One of the rover's distance sensors has to look for holes, 35° below level. Its housing is finished. You design what holds it to the upright front wall.

Datum: the lead's hole in the wall, 13 mm across. A rubber grommet in it has a lip of 14.6 mm that stands 1.5 mm out. Two M3 × 12 screws sit 35 mm either side, level with the hole, and find 5 mm of metal.

The sensor's housing has a flat back, 60 × 42 mm, open in the middle. Two 2.9 × 13 tapping screws pass its 7 mm ears, 36 mm either side of its centre. The lead's plug has to travel from the wall into the housing.

Other housings begin 42 mm to each side of the datum, and the arm's base is 35 mm above. Expect -30 °C and snow. Two a year.

The housing needs a seat tilted 35°, so the part is a wedge 60 mm wide with a sloping face of 60 × 42 mm. The middle of that face lies 27 mm out from the wall and 19 mm below the lead's hole. This keeps the whole wedge well below the arm's base.

A 15.5 mm bore runs from the wall to the face. It passes any plug that came through the 13 mm hole, and it clears the grommet's 14.6 mm lip. The face also has a pocket of 46 × 28 mm, 10 mm deep.

Two pairs of ears take the screws. The wall ears are 7 mm thick, which leaves 5 mm of an M3 × 12 for the metal. The sloping ears have 2.5 mm pilot holes, 10 mm deep, for the 6 mm of tapping screw that reaches them. The widest pair spans 82 mm, 1 mm clear of the neighbours each side.

At two a year it is printed in PETG, on its back, with supports.

CAD program (CadQuery, mm):

```python
"""Ranger wedge."""

import math
import cadquery as cq

BOTH = (1, -1)
CLEAR = {2.2: 2.6, 2.9: 3.3, 3: 3.4, 3.5: 4, 4: 4.5, 5: 5.5, 6: 6.6, 8: 9}  # clearance hole by screw size
PILOT = {2.2: 1.9, 2.9: 2.5, 3.5: 2.9}  # pilot hole by tapping screw size
CASE_EAR_T = 7
CASE_LEAD = 15.5
RANGER_CASE = (60, 42, 24)
RANGER_EAR = 36
WEDGE_TILT = 35
WEDGE_FACE = (-19, 27)
WEDGE_EAR = 35


def pad(width, length, radius, height, plane):
    """A rounded rectangle, extruded from the plane."""
    outline = cq.Sketch().rect(width, length).vertices().fillet(radius)
    return cq.Workplane(plane).placeSketch(outline).extrude(height)


WEDGE_TOP = cq.Plane(
    origin=(0, *WEDGE_FACE),
    xDir=(1, 0, 0),
    normal=(0, -math.sin(math.radians(WEDGE_TILT)), math.cos(math.radians(WEDGE_TILT))),
)


def make_ranger_wedge():
    """Points the middle ranger at the ground ahead; the lead's plug passes its bore.

    The origin is the middle of the lead's hole, on the wall's outer face. On the rover y points up, and z, which is UP here, points out from the wall.
    """
    width, height = RANGER_CASE[:2]
    upper, lower = [WEDGE_TOP.toWorldCoords((0, s * height / 2, 0)) for s in BOTH]
    wedge = (
        cq.Workplane("YZ")
        .polyline([(12, 0), (upper.y, upper.z), (lower.y, lower.z), (lower.y + 4, 0)])
        .close()
        .extrude(width / 2, both=True)
        .union(pad(2 * RANGER_EAR + 10, 14, 4.9, -10, WEDGE_TOP))
        .union(pad(2 * WEDGE_EAR + 10, 16, 4.9, CASE_EAR_T, cq.Plane.XY()))
        .cut(pad(width - 14, height - 14, 3, -10, WEDGE_TOP))
    )

    lead_plane = cq.Plane(
        origin=(0, *WEDGE_FACE), xDir=(1, 0, 0), normal=(0, -WEDGE_FACE[0], -WEDGE_FACE[1])
    )
    lead = cq.Workplane(lead_plane).circle(CASE_LEAD / 2).extrude(2 * WEDGE_FACE[1])
    lead_mouth = cq.Workplane("XY").circle(CASE_LEAD / 2).extrude(5)
    ear_holes = (
        cq.Workplane("XY")
        .pushPoints([(s * WEDGE_EAR, 0) for s in BOTH])
        .circle(CLEAR[3] / 2)
        .extrude(CASE_EAR_T)
    )
    pilot_holes = (
        cq.Workplane(WEDGE_TOP)
        .pushPoints([(s * RANGER_EAR, 0) for s in BOTH])
        .circle(PILOT[2.9] / 2)
        .extrude(-10)
    )
    return wedge.cut(lead).cut(lead_mouth).cut(ear_holes).cut(pilot_holes)


result = make_ranger_wedge()
```
